A control box's door shuts on a foam gasket. Its quarter-turn lock swings a tongue behind this part, which has to pull the door in and hold it.

- The tongue is 19 wide and 4 thick. It swings down through 90° to lie level, with its tip 3 mm from the box's end wall.
- When shut, its bearing face is 8 mm behind the back of the box's front lip. The lip is 15 wide.
- Before the gasket is squeezed, the door and tongue stand 2 mm farther out.
- Pull on the tongue: up to 300 N.
- The only surface to fix to is the end wall, of 2 mm steel.

60 a year, painted with the box.

The tongue needs a ramp to climb and a level place to rest, so that the gasket can't push it back round. A strip with one shallow fold gives both.

It is 15 wide, like the lip that covers it, and welded along its edge to the end wall. The flat is 18 long. From there a 25 mm ramp rises at 11°, which lifts its mouth 4.9 mm. The tongue arrives only 2 mm out, so it always gets under. The ramp's tip stands 7.8 high and just fits behind the lip.

I use 3 mm DC01, laser-cut and folded. 300 N acting 9 mm from the wall puts 100 MPa into the flat; the box's own 2 mm sheet would see 225 and could bend.

The model, in build123d:

```python
"""Latch keeper. The tongue bears on z = 0; the ramp rises toward +y."""

from build123d import *

BOX_T = 2
BOX_LIP = 17
END_LIP_W = BOX_LIP - BOX_T
KEEPER_T = 3
KEEPER_FLAT = 18
KEEPER_RAMP = 25
KEEPER_SLOPE = 11
X = Vector(1, 0, 0)

with BuildPart() as keeper:
    with BuildSketch(Plane.YZ):
        Rectangle(KEEPER_FLAT, KEEPER_T, align=(Align.MAX, Align.MIN))
    extrude(amount=END_LIP_W / 2, both=True)
    revolve(keeper.faces().sort_by(Axis.Y)[-1], Axis((0, 0, 2 * KEEPER_T), X), KEEPER_SLOPE)
    extrude(keeper.faces().sort_by(Axis.Y)[-1], amount=KEEPER_RAMP)

result = keeper.part
```
